Background: in a gripper's drive, a pinion pushes a steel rack sideways out of mesh. This part backs the rack. Datum: pinion axis, x along the rack, y toward the rack's back.
- Rack: hardened steel, 5 high, 0.1 above the bay's cover, upper edges chamfered 0.3, flat back at y 7.8, sliding 11 mm at up to 35 mm/s, greased.
- Force on the back: up to 145 N, when one jaw alone takes the whole drive.
- Backlash is set at assembly, so the running face must be adjustable by at least 0.1 mm either way and then stay put.
- Bay in the aluminium housing: 13 wide, to y 14.3, 5.2 high, corners R2.1. It is open from below until a cover closes it flush.
- The bay's roof is 4.8 thick, with M2 threads through it at x ±3, y 10.8. Screws must not come out at its top.
- Quantity: 3,000 a year.

Phosphor bronze runs well against a greased steel rack, and the load is light for it. The block is 12 x 6 x 5 mm. With R1 corners it bears on about 10 x 4.6 mm, so 145 N gives 3.2 MPa.

Adjustment comes from the screw holes. Two M2 screws pass through 2.4 mm holes, which let the shoe move 0.2 mm either way before it is clamped. After that only friction holds it against the 145 N. Tightened to 0.35 N m, each class 8.8 screw clamps with about 875 N; at a dry friction of 0.15 the two hold 2 x 875 x 0.15 = 260 N, 1.8 times the force. With grease between shoe and roof, at 0.1, they hold 175 N, only 1.2 times, so both faces must be wiped free of grease before the shoe is set. No wedge or separate adjusting screw is needed in a bay this small.

The heads sit in counterbores 2.5 mm deep and end 0.5 mm inside the underside, clear of the cover. Under them 2.5 mm of bronze is left, so an M2 x 6 screw reaches about 3.5 mm into the 4.8 mm roof and ends inside it. The R1 corners also clear the bay's R2.1 corners. Two milling set-ups from bar finish the piece.

The model, in CadQuery:

```python
"""Rack shoe. Origin in the middle of its underside, at y 10.8 from the pinion axis; the top, at z = 5, lies against the bay's roof."""

import cadquery as cq

CLEAR = {2: 2.4, 2.5: 2.7, 3: 3.4, 4: 4.5}
COUNTERBORE = {2: 4.3, 3: 6}
SHOE_L = 12
SHOE_W = 6
SHOE_H = 5
SHOE_R = 1
SHOE_SCREW = 2
SHOE_SINK = 2.5
SHOE_HOLES = (-3, 3)


shoe = (
    cq.Workplane("XY")
    .box(SHOE_L, SHOE_W, SHOE_H, centered=(True, True, False))
    .edges("|Z")
    .fillet(SHOE_R)
    .faces("<Z")
    .workplane(origin=(0, 0, 0))
    .pushPoints([(x, 0) for x in SHOE_HOLES])
    .cboreHole(CLEAR[SHOE_SCREW], COUNTERBORE[SHOE_SCREW], SHOE_SINK)
)

result = shoe
```
